This is the board inside a cabinet door. A 1 mm leather-like facing is glued over its front and turned over all four edges. The finished door must be 476.5 x 602 mm and at most 20 thick. One design should serve left and right doors, 600 a year.

Positions are from the finished hinge edge and mid-height; everything mounts from the back.

- Two bought hinges: cups 35 across and 12 deep at 22.5, heights ±214. Their 3.5 x 16 screws pass a 2 mm flange at 28.5, 24 above and below each cup centre.
- Two strike plates, 1.5 thick, at 418, heights ±293.5, with 2.5 x 12 screws 15.5 to either side.
- A knob on an M4 screw through the door at 456.5, mid-height.

A child hanging on the open door loads each hinge with about 250 N horizontally, in the plane of the door.

Taking the facing off each edge gives a core of 474.5 x 600. I make it from 18 mm MDF, which routes cleanly and has no grain to show through the thin facing. With the facing the door is 19 mm thick.

The cup bores are 12.5 deep, so the 12 mm cups don't touch bottom, and 5.5 mm of board stays behind the face. The hinge screws get 2.5 x 14.5 pilots and the strike screws 1.8 x 11.5. The knob hole is 4.5 mm, right through.

All holes mirror about mid-height, so turning the board end for end makes the other hand. The four front edges are rounded to 1 mm, because the facing would crease and wear over a sharp corner. The back is painted.

The thin place is the 4 mm between each cup bore and the hinge edge. The child's pull on it and on the two screws has to be tested.

The model, in FreeCAD:

```python
"""Door core."""

import FreeCAD as App
import Part
from FreeCAD import Vector

WIDTH = 1000
HEIGHT = 900
STAND_H = 243
SPACER_T = 12
BOARD = 18
VENEER_T = 1
CASE_Z = STAND_H + SPACER_T
CASE_W, CASE_H = WIDTH - 2 * VENEER_T, HEIGHT - VENEER_T - CASE_Z  # under the veneer
CLEAR_W, CLEAR_H = CASE_W - 2 * BOARD, CASE_H - 2 * BOARD
DOOR_GAP = 3
FACING_T, CORE_R = 1, 1
KNOB_IN = 20
KNOB_HOLE = 4.5
DOOR_W, DOOR_H, DOOR_T = (CLEAR_W - 3 * DOOR_GAP) / 2, CLEAR_H - 2 * DOOR_GAP, BOARD + FACING_T
KNOB_X = DOOR_W - KNOB_IN
HINGE_Z = 214
CUP_D = 35
CUP_DEEP = 12.5
CUP_X = 22.5
CUP_PITCH = 48
CUP_SCREW_X = 28.5
CATCH_X = 60
STRIKE_PITCH = 31
STRIKE_IN = 7.5
STRIKE_X, STRIKE_Y = CLEAR_W / 2 - DOOR_GAP - CATCH_X, DOOR_H / 2 - STRIKE_IN
PILOT = (2.5, 14.5)
STRIKE_PILOT = (1.8, 11.5)
BOTH = (-1, 1)
CUPS = [(CUP_X, s * HINGE_Z) for s in BOTH]
CUP_HOLES = [(CUP_SCREW_X, s * HINGE_Z + t * CUP_PITCH / 2) for s in BOTH for t in BOTH]
STRIKE_HOLES = [(STRIKE_X + t * STRIKE_PITCH / 2, s * STRIKE_Y) for s in BOTH for t in BOTH]


def door_slab(inset):
    """The door's shape, less so much on its face and its four edges."""
    slab = Part.makeBox(
        DOOR_W - 2 * inset,
        DOOR_H - 2 * inset,
        DOOR_T - inset,
        Vector(inset, inset - DOOR_H / 2, inset),
    )
    edges = [e for e in slab.Edges if all(abs(v.Z - inset) < 1e-6 for v in e.Vertexes)]
    return slab.makeFillet(CORE_R + FACING_T - inset, edges)


def drills(points, diameter, depth):
    """Cylinders that go so deep into the door from its back."""
    return [
        Part.makeCylinder(diameter / 2, depth, Vector(x, y, DOOR_T - depth)) for x, y in points
    ]


core = door_slab(FACING_T).cut(
    drills(CUPS, CUP_D, CUP_DEEP)
    + drills(CUP_HOLES, *PILOT)
    + drills(STRIKE_HOLES, *STRIKE_PILOT)
    + drills([(KNOB_X, 0)], KNOB_HOLE, DOOR_T)
)

result = core
Part.show(result)
```
